Please design the cover for a motor drive's power module, 100,000 a year. It guards soft silicone gel over live bond wires. The datum is the centre of the frame's ledge, z up, in mm.

- Frame: PPS-GF40, opening 115 x 55, 0.04 a side tighter at the ledge. Each corner runs from (44, 27.5) to (48.4, 23.6), round a 6.2 radius about (54.5, 24.5) to (54.5, 18.3), then to (57.5, 18.3).
- Ledge: 0.7 wide, interrupted at the terminals.
- Bores from ledge level: 2.3 diameter, 5 deep, at (-30.5, -25.8), (30.5, -25.8), (-32.5, 25.8) and (21, 25.8).
- Right wall: a relief 6 wide and 0.4 deep at y = 0.
- Above: frame deck at z = 2, circuit board at z = 6.
- Below: gel at z = -1.5, rising 0.65 when hot and pushing air out; highest wire at z = -3.1.

A 200 N thumb must not reach the wires. The heat sink runs at 90 °C.

The lid has to cover the gel, let air out and stay off the wires. It is injection moulded in PPS-GF40, the frame's own material, so the two grow together and heat puts little strain on the joints.

The plate is 114.5 x 54.5 x 2 mm, flush with the deck. It lies dry on the ledge, and air leaves through the gap of about 0.2 mm round it. Four 2 mm pegs, 4 mm long, are glued into the bores with 0.15 mm of glue around them. Their uneven spacing lets the lid in one way only, which brings the moulding gate's stub to the relief.

The middle, 101 x 41 mm, is sunk 0.7 mm. The underside bulges by the same amount, so the wall stays about 2 mm. The panel's corners are hollowed, because square ones would run past the lid's edge.

The bulge ends 0.8 mm above cold gel and 2.4 mm above the wires. Under the thumb it sags an estimated 1 mm, still to be tested: onto the gel, but clear of the wires.

The part in CadQuery (millimetres):

```python
"""Lid."""

import math

import cadquery as cq

LENGTH = 122
WIDTH = 62
DRAFT = 0.5
RECESS, RECESS_R = 11.5, 5  # room for the mounting screws' heads
SEAT_X, SEAT_Y, SEAT_FLAT, RECESS_WALL = 57.5, 27.5, 44, 1.2
SEAT_ARC = 82
SEAT_R = 0.6
LID_PLAY = 0.25
LID_T = 2
PEG_D, PEG_L, PEG_LEAD = 2, 4, 0.3  # the lid's pegs are glued in posts, so that its ledge stays dry
POST_Y = 25.8
POSTS = [(-30.5, -POST_Y), (30.5, -POST_Y), (-32.5, POST_Y), (21, POST_Y)]  # between the terminals
PANEL_L, PANEL_W, PANEL_R, PANEL_DEPTH = 101, 41, 6, 0.7


def seat(inset):
    """The opening that takes the lid; it runs round the bosses and the screw recesses."""
    r = RECESS_R + RECESS_WALL
    centre = (LENGTH / 2 - RECESS + RECESS_R, WIDTH / 2 - RECESS + RECESS_R)
    arc = [
        (centre[0] + r * math.cos(math.radians(a)), centre[1] + r * math.sin(math.radians(a)))
        for a in (270 - SEAT_ARC, 270 - SEAT_ARC / 2, 270)
    ]
    corner = [(SEAT_FLAT, SEAT_Y), *arc, (SEAT_X, centre[1] - r)]
    opening = cq.Workplane("XY").moveTo(SEAT_FLAT, SEAT_Y)
    for sx, sy in ((-1, 1), (-1, -1), (1, -1), (1, 1)):
        p = [(sx * x, sy * y) for x, y in corner]
        if sx == sy:
            p.reverse()
        opening = opening.lineTo(*p[0]).lineTo(*p[1]).threePointArc(p[2], p[3]).lineTo(*p[4])
    wire = opening.close().offset2D(-inset, "intersection").val()
    return cq.Sketch().face(wire).vertices("<X or >X").fillet(SEAT_R)


def panel_outline(z, grow):
    """A rectangle with a round bite out of each corner."""
    r = PANEL_R - grow
    x, y = PANEL_L / 2 + grow, PANEL_W / 2 + grow
    bite = math.sqrt(r**2 - grow**2)
    ax, ay = PANEL_L / 2 - bite, PANEL_W / 2 - bite  # where the bites meet the sides
    mx, my = PANEL_L / 2 - r * math.sqrt(0.5), PANEL_W / 2 - r * math.sqrt(0.5)
    return (
        cq.Workplane("XY", origin=(0, 0, z))
        .moveTo(-ax, y)
        .lineTo(ax, y)
        .threePointArc((mx, my), (x, ay))
        .lineTo(x, -ay)
        .threePointArc((mx, -my), (ax, -y))
        .lineTo(-ax, -y)
        .threePointArc((-mx, -my), (-x, -ay))
        .lineTo(-x, ay)
        .threePointArc((-mx, my), (-ax, y))
        .close()
        .val()
    )


def panel(z, grow):
    """The panel's sloping block, from z down."""
    sections = [panel_outline(z - down, grow - down) for down in (0, PANEL_DEPTH)]
    return cq.Workplane(obj=cq.Solid.makeLoft(sections, True))


outline = seat(LID_PLAY)
lid = cq.Workplane("XY").placeSketch(outline).extrude(LID_T, taper=1)
# The sunk panel, and its bulge below that keeps the wall even
lid = lid.union(panel(0, PANEL_DEPTH)).cut(panel(LID_T, 0))
pegs = cq.Workplane("XY").pushPoints(POSTS).circle(PEG_D / 2).extrude(-PEG_L, taper=DRAFT)
lid = lid.union(pegs).edges("<Z").chamfer(PEG_LEAD)

result = lid
```
